This part holds a lift motor on top of a carbon tube, 16 outside and 14 inside, on our VTOL drone. There are two to an aircraft, 800 a year.

Put the datum where the motor's vertical axis meets the tube's centre line. The tube runs on beneath the motor and ends 30 behind it; a foam fairing ends 48 ahead. The tail boom plugs into the tube's rear end with a 13.9 spigot that slides in the bore to beyond the clamp, so nothing may stand into the bore. A separate cap closes round the tube from below, with two M2.5 screws coming up at 35.5 ahead, 13.2 to each side. At the same 35.5 the tube has a 3.1 hole in its top for a pin that sets the motor upright.

The motor takes four M3 screws from below on a 25 mm circle, at 45° to the tube. Sit it as low as you can. Thrust reaches 25 N with 0.7 N m of torque, and the tube must not be crushed or drilled further. It works in the open air.

The clamp, the motor's face and the pin hole must agree, or the thrust leans. I mill all three from one piece of 6061-T6 and anodise it.

The motor plate is 42 across and 3.5 thick, with its underside 0.5 above the tube. The screws stand at 45°, so their heads pass beside the tube and the motor can sit this low. Eight radial slots take circles from about 21 to 30 mm, 25 among them.

The saddle lies ahead of the plate, from 25 to 46, and clears the fairing by 2. Between the two, a neck 21 wide, less the run-out of the saddle's rounded shoulders, carries 25 N at 25 mm: 625 N mm over about 35 mm³, or 18 MPa.

The saddle's bore is 16, and the lower faces stop 0.2 short of the tube's centre, so that the screws grip the tube before the halves meet. The ears are threaded M2.5 over 4.8. The pin's hole is 2.98, a press fit for a 3 mm pin that keeps the mount from turning or sliding. The hole runs right through, so press the pin, 5 long, in against a stop: its tip stays 7.3 above the tube's centre, 0.7 into the wall and 0.3 short of the bore, where the boom's spigot slides.

CAD program (FreeCAD, mm):

```python
"""Rear mount."""

import FreeCAD as App
import Part
from FreeCAD import Vector
import math

M3_CLEAR = 3.4
TUBE_D = 16
SADDLE_X, SADDLE_HALF, SADDLE_ROUND, EAR_HALF, EAR_TOP, CLAMP_SPLIT = (-46, -25), 10.5, 5, 16, 5, 0.2
SADDLE_MID, EAR_SCREW_Y = sum(SADDLE_X) / 2, 13.2
PLATE_D, PLATE_Z, PLATE_SLOTS, PLATE_BORE = 42, (8.5, 12), (9, 17, M3_CLEAR), 11
EAR_CORNER = 3
EAR_THREAD = 2.5
DOWEL_HOLE = 2.98  # reamed, a press fit on the ISO 2338 m6 pin


def extent(limits):
    return limits[1] - limits[0]


def upright(shape):
    return [e for e in shape.Edges if e.BoundBox.ZLength > 1]


def slab(x, y, z, radius=0):
    """A block between limits, with its upright corners rounded."""
    block = Part.makeBox(extent(x), extent(y), extent(z), Vector(x[0], y[0], z[0]))
    return block.makeFillet(radius, upright(block)) if radius else block


def rounds(centres, d, z):
    """Round holes or bosses between the heights z."""
    return [Part.makeCylinder(d / 2, extent(z), Vector(x, y, z[0])) for x, y in centres]


def slot(limits, wide, z):
    r = wide / 2
    a, b = limits[0] + r, limits[1] - r
    outline = Part.Wire([
        Part.LineSegment(Vector(a, -r, z[0]), Vector(b, -r, z[0])).toShape(),
        Part.Arc(Vector(b, -r, z[0]), Vector(b + r, 0, z[0]), Vector(b, r, z[0])).toShape(),
        Part.LineSegment(Vector(b, r, z[0]), Vector(a, r, z[0])).toShape(),
        Part.Arc(Vector(a, r, z[0]), Vector(a - r, 0, z[0]), Vector(a, -r, z[0])).toShape(),
    ])
    return Part.Face(outline).extrude(Vector(0, 0, extent(z)))


def shoulder(side, top, run_out):
    inner, outer = SADDLE_HALF - SADDLE_ROUND, SADDLE_HALF + 1
    low = top - SADDLE_ROUND
    reach = SADDLE_ROUND * math.sqrt(0.5)

    def point(y, z):
        return Vector(run_out, side * y, z)

    section = Part.Face(Part.Wire([
        Part.LineSegment(point(inner, top), point(outer, top)).toShape(),
        Part.LineSegment(point(outer, top), point(outer, low)).toShape(),
        Part.LineSegment(point(outer, low), point(SADDLE_HALF, low)).toShape(),
        Part.Arc(point(SADDLE_HALF, low), point(inner + reach, low + reach), point(inner, top)).toShape(),
    ]))
    straight = section.extrude(Vector(SADDLE_X[0] - 1 - run_out, 0, 0))
    end = section.revolve(Vector(run_out, side * outer, 0), Vector(0, 0, side), 180)
    return straight.fuse(end).removeSplitter()


def saddle(body, top, run_out):
    """Half of the clamp on the arm tube, with its ears and rounded shoulders."""
    block = slab(SADDLE_X, (-SADDLE_HALF, SADDLE_HALF), (EAR_TOP, top))
    ears = slab(SADDLE_X, (-EAR_HALF, EAR_HALF), (CLAMP_SPLIT, EAR_TOP), EAR_CORNER)
    body = body.fuse(block).fuse(ears).removeSplitter()
    body = body.cut(Part.makeCylinder(TUBE_D / 2, extent(SADDLE_X), Vector(SADDLE_X[0], 0, 0), Vector(1, 0, 0)))
    for side in (1, -1):
        body = body.cut(shoulder(side, top, run_out))
    return body


def mount_plate():
    disc = Part.makeCylinder(PLATE_D / 2, extent(PLATE_Z), Vector(0, 0, PLATE_Z[0]))
    arm = slab((SADDLE_X[0], 0), (-SADDLE_HALF, SADDLE_HALF), PLATE_Z)
    plate = disc.fuse(arm).removeSplitter()
    return plate.makeFillet(4, [e for e in upright(plate) if SADDLE_X[0] + 1 < e.CenterOfMass.x < 0])


EAR_SCREWS = [(SADDLE_MID, EAR_SCREW_Y), (SADDLE_MID, -EAR_SCREW_Y)]
SHOULDER_END = SADDLE_X[1] - 2

mount = saddle(mount_plate(), PLATE_Z[1], SHOULDER_END)

plate_slot = slot(PLATE_SLOTS[:2], PLATE_SLOTS[2], PLATE_Z)
holes = [plate_slot.rotated(Vector(0, 0, 0), Vector(0, 0, 1), 45 * k) for k in range(8)]
holes += rounds([(0, 0)], PLATE_BORE, PLATE_Z)
holes += rounds(EAR_SCREWS, EAR_THREAD, (0, EAR_TOP))
holes += rounds([(SADDLE_MID, 0)], DOWEL_HOLE, (0, PLATE_Z[1]))
for hole in holes:
    mount = mount.cut(hole)

result = mount.removeSplitter()
Part.show(result)
```
